This plate is the foundation of a 61 kg (laden) indoor robot. Datum: body centre, y forward; underside 70 mm above the floor.

- Casters below, M5 at 38 × 38: (±143, -142), (0, -176), (±143, 146), (0, 204).
- Guide shafts with 10 mm spigots, square to the plate: (±129, ±50).
- Pillars, M6 from below: (±92, -155), (±102, -90), (±100, 150).
- Tyres 172 × 50 at x = ±185, axles 86 above the floor, moving 13 up and 20 down. Carrier tongues 46 wide and axle leads reach in to x = ±95.
- Battery fixings, M5: (±88, ±55), (±20, -146).
- Circuit board, M3: (±80, 115), (±80, 201).
- Service panel, M4: (±50, -198).
- Floor sensors looking down: (±107, ±190), M3 at 13 to each side.
- Shell: inner radius 246; M4 screws enter horizontally at x = ±60, y = 231. Charging leads reach in to y = -222.
- 1,000 a year.

Everything is located from this one piece, so it is a single flat plate of S235: laser-cut, then reamed and tapped in a jig, then powder-coated. For coating, the reamed holes and all threads are plugged, and the plate is masked 20 mm across round each guide hole, on both faces. A coat of 0.06 to 0.1 mm would narrow a 10 mm hole by 0.12 to 0.2 mm and keep the spigot out, and under a guide's shoulder it would spoil the squareness.

The horizontal shell screws settle the thickness. An M4 thread in the edge of an 8 mm plate leaves 2 mm of steel above and below; a 5 mm plate would leave 0.5. The same 8 mm takes the casters' M5 threads without nuts, and its weight lies low.

The outline is a 242 mm radius, 4 mm inside the shell. It is cut flat at y = -218 to clear the charging leads and at y = 231 to seat the shell screws.

The wheel wells are 178 mm long, which leaves 3 mm at each end of the tyre at its widest. A narrower slot, 58 mm wide, runs in to x = 92 for tongue, axle and lead. The guides' holes are reamed to 10 mm, because a laser-cut hole would not hold the shafts parallel. Two 60 × 10 vent slots complete it.

CAD program (FreeCAD, mm):

```python
"""Base plate."""

import math

import FreeCAD as App
import Part
from FreeCAD import Vector

SKIRT_SCREW_X = 60
BASE_Z, BASE_T, BASE_R, BASE_FRONT_Y, BASE_FAR_Y, EDGE_TAP_DEPTH = 70, 8, 242, -218, 231, 12
PILLARS = [(92, -155), (102, -90), (100, 150)]
BASE_VENTS = [(0, 125), (0, 148)]
CLEAR, PITCH = {3: 3.4, 4: 4.5, 5: 5.5, 6: 6.6}, {3: 0.5, 4: 0.7, 5: 0.8, 6: 1}
WHEEL_D = 172
WHEEL_W = 50
TRACK = 370
HUB_GAP = 6
AXLE_WELL_X = 92
WEB_X = TRACK / 2 - WHEEL_W / 2 - HUB_GAP
TONGUE_HALF = 23
GUIDE = (129, 50)
SPIGOT_D = 10
CASTERS = [(-143, -142), (143, -142), (0, -176), (-143, 146), (143, 146), (0, 204)]
CASTER_HOLES = 38
CLIFF_AT = (107, 190)
CLIFF_EARS = 13
CLIFF_WINDOW_D = 10
BATTERY = (150, 230, 140)
TRAY_SCREW = (20, -146)
STRAP_YS = (-55, 55)
STRAP_TOE_X = BATTERY[0] / 2 + 22
BOARD_EDGE = 5
POWER_BOARD = (170, 96)
POWER_AT = (0, 158)
SERVICE_SCREW = (50, -198)


def tan(angle):
    return math.tan(math.radians(angle))


def both(*places):
    """The places and their mirror images across x = 0."""
    return [(side * x, *rest) for x, *rest in places for side in (-1, 1)]


def turned(*points):
    """A body of revolution about z through (radius, height) points."""
    corners = [Vector(r, 0, z) for r, z in points]
    profile = Part.Face(Part.makePolygon(corners + corners[:1]))
    return profile.revolve(Vector(0, 0, 0), Vector(0, 0, 1), 360)


SKIRT_SCREWS = both((SKIRT_SCREW_X, BASE_FAR_Y, BASE_Z + BASE_T / 2))


def pierce(places, d):
    """Cutters for round holes through the plate."""
    return [Part.makeCylinder(d / 2, BASE_T, Vector(x, y, BASE_Z)) for x, y in places]


def well(x, y, length, width, r):
    """A cutter with rounded corners, centred on (x, y)."""
    block = Part.makeBox(length, width, BASE_T, Vector(x - length / 2, y - width / 2, BASE_Z))
    upright = [e for e in block.Edges if e.BoundBox.ZLength > BASE_T / 2]
    return block.makeFillet(r, upright)


def slot(x, y, length, width):
    """A cutter with round ends, centred on (x, y)."""
    r = width / 2
    left, right = x - length / 2 + r, x + length / 2 - r
    a, b = Vector(left, y - r, BASE_Z), Vector(right, y - r, BASE_Z)
    c, d = Vector(right, y + r, BASE_Z), Vector(left, y + r, BASE_Z)
    outline = Part.Wire([
        Part.LineSegment(a, b).toShape(),
        Part.Arc(b, Vector(right + r, y, BASE_Z), c).toShape(),
        Part.LineSegment(c, d).toShape(),
        Part.Arc(d, Vector(left - r, y, BASE_Z), a).toShape(),
    ])
    return Part.Face(outline).extrude(Vector(0, 0, BASE_T))


def around(centre, dx, dy):
    return [(centre[0] + i * dx, centre[1] + j * dy) for i in (-1, 1) for j in (-1, 1)]


CASTER_SCREWS = [place for caster in CASTERS for place in around(caster, CASTER_HOLES / 2, CASTER_HOLES / 2)]
PILLAR_PLACES, GUIDES = both(*PILLARS), around((0, 0), *GUIDE)
CLIFFS = around((0, 0), *CLIFF_AT)
CLIFF_SCREWS = [(x + dx, y) for x, y in CLIFFS for dx in (-CLIFF_EARS, CLIFF_EARS)]
STRAP_SCREW_X = STRAP_TOE_X - 9
STRAP_SCREWS = both(*[(STRAP_SCREW_X, y) for y in STRAP_YS])
POWER_SPACERS = around(POWER_AT, *(s / 2 - BOARD_EDGE for s in POWER_BOARD))


def tapped_hole(thread, depth):
    """A blind thread down from z = 0, with its tap drill four pitches deeper."""
    core, deep = thread - PITCH[thread], depth + 4 * PITCH[thread]
    return turned((0, 0), (thread / 2, 0), (thread / 2, -depth), (core / 2, -depth), (core / 2, -deep), (0, -deep - core / 2 / tan(59)))


plate = Part.makeCylinder(BASE_R, BASE_T, Vector(0, 0, BASE_Z))
plate = plate.common(Part.makeBox(600, BASE_FAR_Y - BASE_FRONT_Y, BASE_T, Vector(-300, BASE_FRONT_Y, BASE_Z)))
for x, y in both((WEB_X + 1 + 50, 0)):  # wheel wells
    plate = plate.cut(well(x, y, 100, WHEEL_D + 6, 6))
for x, y in both((AXLE_WELL_X + 50, 0)):  # room for the axle, its nut and its lead
    plate = plate.cut(well(x, y, 100, 2 * TONGUE_HALF + 12, 6))
plate = plate.removeSplitter()
rim_corners = [
    e for e in plate.Edges
    if all(math.hypot(v.X, v.Y) > BASE_R - 1 and abs(v.Y) < 100 for v in e.Vertexes)
]
plate = plate.makeFillet(5, rim_corners)

cutters = [slot(x, y, 60, 10) for x, y in BASE_VENTS]
cutters += pierce(PILLAR_PLACES, CLEAR[6])
cutters += pierce(GUIDES, SPIGOT_D)
cutters += pierce(CLIFFS, CLIFF_WINDOW_D)
cutters += pierce(CASTER_SCREWS + STRAP_SCREWS + both(TRAY_SCREW), 5)
cutters += pierce(both(SERVICE_SCREW), 4)
cutters += pierce(POWER_SPACERS + CLIFF_SCREWS, 3)
for at in SKIRT_SCREWS:
    place = App.Placement(Vector(*at), App.Rotation(Vector(1, 0, 0), -90))
    cutters.append(tapped_hole(4, EDGE_TAP_DEPTH).transformed(place.toMatrix()))

result = plate.cut(cutters).removeSplitter()
Part.show(result)
```
